Springs push this plate against a brake disc; an electromagnet pulls it back to free the shaft. It moves 0.12 mm and must not turn.

- Magnet: 57 mm across, with a 12 mm bore and a coil groove from 27 to 43 mm. It must pull the plate off against the springs at a gap of up to 0.15 mm when new, and 0.23 mm when the disc is worn out.
- Springs: six of 47 N, 5 mm across, 25 mm from the axis, every 60 degrees from 0.
- Guides: six fixed brass pins, 4.88 mm across, 24.75 mm from the axis, every 60 degrees from 30. They take up to 2 N m from the plate.
- Disc: friction ring 37 to 44 mm across, rated for zinc, 4.3 mm thick. Disc, plate and travel share 8.22 mm.
- A 10 mm shaft turns in the middle.
- 5,000 a year.

The plate is part of the magnet's path, so it is soft steel, DC01, and covers both poles: 57 mm outside, 12 mm bore. The bore also clears the shaft by 1 mm.

Thickness is 3.8 mm, which with the disc leaves the 0.12 mm of travel. It also has to carry the flux. The inner pole has 459 mm² of face, and that flux crosses 2π x 13.5 x 3.8 = 322 mm² of plate at the groove's edge. The field there is about 1.4 times that at the pole, and a thinner plate would choke the pull.

Stamping suits a flat ring. The six guide holes leave only 1.25 mm of rim, a third of the thickness, which would bulge if they were punched. So they are drilled in the stamped ring, then reamed to 5.0 mm, for 0.12 mm of play on the pins: free to slide, with little rocking. At 2 N m the pins share 2000 / 24.75 = 81 N. Both faces are ground, since they set the gap, and zinc plated for the lining. The springs press on the plain face.

The part in CadQuery (millimetres):

```python
"""Armature. Its reamed holes slide on the brass pins, which take its torque."""

import math
import cadquery as cq

BRAKE_D = 57
BRAKE_BORE = 12
ARMATURE_T = 3.8
BOLT_PCD = 49.5
PLATE_SCREW_ANGLE = 90
MOUNT_SCREW_ANGLE = 30
BOLT_R = BOLT_PCD / 2
PILLAR_D = 5


def polar(radius, degrees):
    return radius * math.cos(math.radians(degrees)), radius * math.sin(math.radians(degrees))


def circle_of(radius, count, first=0):
    return [polar(radius, first + 360 / count * k) for k in range(count)]


PLATE_SCREWS = circle_of(BOLT_R, 3, PLATE_SCREW_ANGLE)
MOUNT_SCREWS = circle_of(BOLT_R, 3, MOUNT_SCREW_ANGLE)
PILLARS = PLATE_SCREWS + MOUNT_SCREWS

armature = (
    cq.Workplane("XY")
    .circle(BRAKE_D / 2)
    .circle(BRAKE_BORE / 2)
    .pushPoints(PILLARS)
    .circle(PILLAR_D / 2)
    .extrude(ARMATURE_T)
)

result = armature
```
